This is the left end wall of the bottom tray in a three-tier sewing box whose upper trays swing back on links. Heights are from the table, lengths from the wall's middle.

- The tray is 170 mm deep; the next tray lands on its rim at 64 mm.
- The front and back walls are 10 mm thick. Their ends have fingers at heights 0–5, 11–17, 23–29, 35–41, 47–53 and 59–64.
- The floor has a 6 mm tongue, 157 mm long, with its top at 21 mm. It reaches 3.5 mm past the wall's inner face.
- Two link pivots sit at 44 mm height, one at the middle and one 59 mm behind it. Each uses a steel insert that needs a 6 mm hole and reaches 7 mm below its flange.
- Each pivot takes up to about 65 N sideways.
- Nothing may break through inside, where thread would snag.
- The tray should bear only near its corners, as tables are uneven.
- Indoor use; 10,000 a year.

Pine strip planed to 10 mm suits this wall, with the grain along its length. The inserts settle the thickness: their blind holes are 7.5 mm deep and leave 2.5 mm of wood inside.

A disc cutter notches the ends to match the neighbours' fingers. The four full notches are 6.1 mm wide, which leaves 0.1 mm for glue.

An arch 11 mm high, routed between two 34 mm feet, keeps the middle off the table. Its 50 mm radii are easy for a router. A shallow V line runs along the outer face at the arch's crown.

The floor groove is 6.3 mm wide and 4 mm deep, so 6 mm of wall remains behind it and about 4 mm between it and the arch. It stops 3.35 mm short of each end and stays hidden at the corners.

The model, in FreeCAD:

```python
"""Bottom left end."""

import FreeCAD as App
import Part
from FreeCAD import Vector
from math import asin, cos, sin, sqrt

DEPTH = 170
WALL = 10
BOTTOM_H = 64
EDGE = 1  # radius of the outer edges; the others are eased by sanding and drawn sharp
FINGER, GLUE_GAP = 6, 0.1
PLAY, END_PLAY = 0.3, 0.5  # in a slot or hole, and at each sawn edge that lies in one
FIRST_FINGER = 5
FOOT, ARCH_H, ARCH_R, SEAM = 34, 11, 50, 0.8  # the feet are cut from the walls, and their seam is a V groove
FLOOR_TOP = 21
TONGUE = 6
GROOVE = 4
STEP = 59
BOTTOM_PIVOT = 44
INSERT = dict(d=7.5, length=8, pitch=2.5, pilot=6, depth=7.5)  # flanged screw-in insert M4 x 8 and its blind hole
GROOVE_W = TONGUE + PLAY
GROOVE_Z = FLOOR_TOP - TONGUE + (GROOVE_W - GLUE_GAP) / 2


def pair(x):
    return (-x, x)


def notches(height, first, at_base):
    """Lower and upper flank of each notch in a wall's end."""
    lines = [first - FINGER, *range(first, height - 2, FINGER)]
    return [(z - GLUE_GAP / 2, z + FINGER + GLUE_GAP / 2) for z in lines[0 if at_base else 1::2]]


def finger_wall(length, height, at_base, first=FIRST_FINGER):
    """A wall along x with its outer face on y = 0 and its rim up; at_base: its lowest notch is open."""
    wall = Part.makeBox(length, WALL, height, Vector(-length / 2, 0, 0))
    edges = [e for e in wall.Edges if e.CenterOfMass.y < WALL - EDGE and e.CenterOfMass.z > EDGE]
    wall = wall.makeFillet(EDGE, edges)
    for low, high in notches(height, first, at_base):
        for x in pair(length / 2):
            wall = wall.cut(Part.makeBox(2 * WALL, WALL, high - low, Vector(x - WALL, 0, low)))
    return wall


def arch_opening(length):
    """The arch between the feet of a bottom wall."""
    toe = length / 2 - FOOT
    crown = toe - sqrt(ARCH_R**2 - (ARCH_R - ARCH_H) ** 2)
    half = asin((toe - crown) / ARCH_R) / 2
    mid_x = crown + ARCH_R * sin(half)
    mid_z = ARCH_H - ARCH_R + ARCH_R * cos(half)
    right_toe, left_toe = Vector(toe, 0, 0), Vector(-toe, 0, 0)
    right_crown, left_crown = Vector(crown, 0, ARCH_H), Vector(-crown, 0, ARCH_H)
    outline = Part.Wire([
        Part.Arc(right_toe, Vector(mid_x, 0, mid_z), right_crown).toShape(),
        Part.LineSegment(right_crown, left_crown).toShape(),
        Part.Arc(left_crown, Vector(-mid_x, 0, mid_z), left_toe).toShape(),
        Part.LineSegment(left_toe, right_toe).toShape(),
    ])
    return Part.Face(outline).extrude(Vector(0, WALL, 0))


def groove_length(length):
    """Stopped inside the fingers; its round ends begin at the floor's corners."""
    return length - 2 * (WALL - GROOVE + END_PLAY) + GROOVE_W


def floor_groove(length):
    tip = groove_length(length) / 2
    r = GROOVE_W / 2
    x = tip - r
    low, high = GROOVE_Z - r, GROOVE_Z + r
    outline = Part.Wire([
        Part.LineSegment(Vector(-x, WALL, low), Vector(x, WALL, low)).toShape(),
        Part.Arc(Vector(x, WALL, low), Vector(tip, WALL, GROOVE_Z), Vector(x, WALL, high)).toShape(),
        Part.LineSegment(Vector(x, WALL, high), Vector(-x, WALL, high)).toShape(),
        Part.Arc(Vector(-x, WALL, high), Vector(-tip, WALL, GROOVE_Z), Vector(-x, WALL, low)).toShape(),
    ])
    return Part.Face(outline).extrude(Vector(0, -GROOVE, 0))


def footed_wall(length, at_base):
    corners = [(SEAM, 0), (0, SEAM), (-SEAM, 0), (0, -SEAM), (SEAM, 0)]
    profile = Part.makePolygon([Vector(-length / 2, y, ARCH_H + z) for y, z in corners])
    seam = Part.Face(profile).extrude(Vector(length, 0, 0))
    wall = finger_wall(length, BOTTOM_H, at_base)
    return wall.cut(arch_opening(length)).cut(seam).cut(floor_groove(length))


def bottom_pivots(hand):
    return [(hand * y, BOTTOM_PIVOT) for y in (0, STEP)]


blank = footed_wall(DEPTH, at_base=True)
places = bottom_pivots(-1)
screw = INSERT

result = blank
for x, z in places:
    hole = Part.makeCylinder(screw["pilot"] / 2, screw["depth"], Vector(x, 0, z), Vector(0, 1, 0))
    result = result.cut(hole)
result = result.removeSplitter()
Part.show(result)
```
